- 1,500 a year are needed for the large joints of a robot arm.
- The part leads cables through the joint and carries the output's angle back to an encoder ring at the far end.
- Datum z = 0 is the end that sits in the output flange: bore 15 mm, gripping over z 0 to 19.5 mm.
- Far end: a ball bearing of bore 15 mm at z 107.7 to 111.7, a lip seal for a 15 mm shaft at z 112.2 to 115.2, and the encoder ring, bore 15 mm, at z 118.8 to 122.1, where it stops on the part's end.
- Between them a shaft with an 18 mm bore spins round it at 3,000 rpm.
- Inside: three leads of 2.5 mm in a plastic liner 0.3 mm thick, with crimped contacts threaded one by one.
- Drag at the far end: up to 0.05 N m. Grease mist, up to 80 °C.

Any twist between flange and encoder reads as a false joint angle, so stiffness matters more than strength.

I take stainless tube of 16 × 1.5 mm and grind it to a 1 mm wall round its 13 mm bore; 15 mm tube would leave nothing to grind for the 15.03 mm seat. Under 0.05 N m it twists 50 × 102 / (77,000 × 2,166) = 0.00003 rad over its free length. Aluminium would twist about three times as much, and the seal's lip would wear it. Stainless also stays free of rust under the lip.

Bare, it's too soft for the lip, though: about 200 HV, where a lip at 2.4 m/s wants 45 HRC, some 450 HV. The lip would wear a groove and let grease through to the encoder. So the stretch from z 105 mm to the far end is ground to 14.93 mm, hard-chromed and ground back to 14.99 mm, which leaves 0.03 mm of chrome at some 900 HV. That last grind is a plunge cut, as the spiral marks of a travelling wheel would pump grease past the lip.

- The first 20 mm are ground to 15.03 mm and pressed into the flange, so there's no play and no screw in the cables' way.
- The rest is 14.99 mm and slides through bearing and encoder ring.
- The spinning shaft stays 1.5 mm away.
- The liner leaves 12.4 mm clear, ample for the leads and a contact beside them.
- Length is 122.1 mm, with both ends chamfered.

The part in CadQuery (millimetres):

```python
"""Large cable tube. The brief's z = 0 lies at z = -59 here; both run toward the encoder ring."""

import cadquery as cq

nose = -61.5
gear_wall = 8.5
bearing = (60, 90, 13)
retainer_thick = 5.5
ring = (85, 10)
cup_deep = 22
disc_thick = 3
tube = (15, 13)
tube_deep = 16
stator = (85, 13)
winding = 5.5
motor_wall = 10
encoder_thick = 1
posts = (20, 27, 5)
CUP_GAP = 1
CHIP_GAP = 1.3
ENCODER_RING_HIGH = 3.8
ENCODER_RING_LIP = 0.5
SNUG = 0.01
TUBE_PRESS = 0.03

# the stack along the axis, from the output to the cap
bearing_z = nose + retainer_thick
disc_z = bearing_z + bearing[2]
cup_z = disc_z + disc_thick + CUP_GAP
ring_z = cup_z + cup_deep
wall_z = ring_z + ring[1]
wall_top = wall_z + gear_wall
stator_z = wall_top + 1 + winding
motor_end = stator_z + stator[1] + winding + 1
brake_z = motor_end + motor_wall
encoder_z = brake_z + posts[0]
output_ring_z = encoder_z + encoder_thick + CHIP_GAP
tube_start = disc_z - tube_deep
tube_end = output_ring_z + ENCODER_RING_HIGH - ENCODER_RING_LIP

# Pressed into the output flange; its far end slides into a ball bearing in the rotor, just under the encoders.
seat, journal = tube[0] + TUBE_PRESS, tube[0] - SNUG

# From z = 46 to the far end the journal's size includes 0.03 mm of hard chrome, plunge-ground for the seal's lip
result = (
    cq.Workplane("XY", origin=(0, 0, tube_start))
    .circle(seat / 2)
    .extrude(cup_z - tube_start)
    .faces(">Z")
    .workplane()
    .circle(journal / 2)
    .extrude(tube_end - cup_z)
    .faces(">Z")
    .workplane()
    .hole(tube[1])
    .faces("<Z or >Z")
    .edges()
    .chamfer(0.15)
)
```
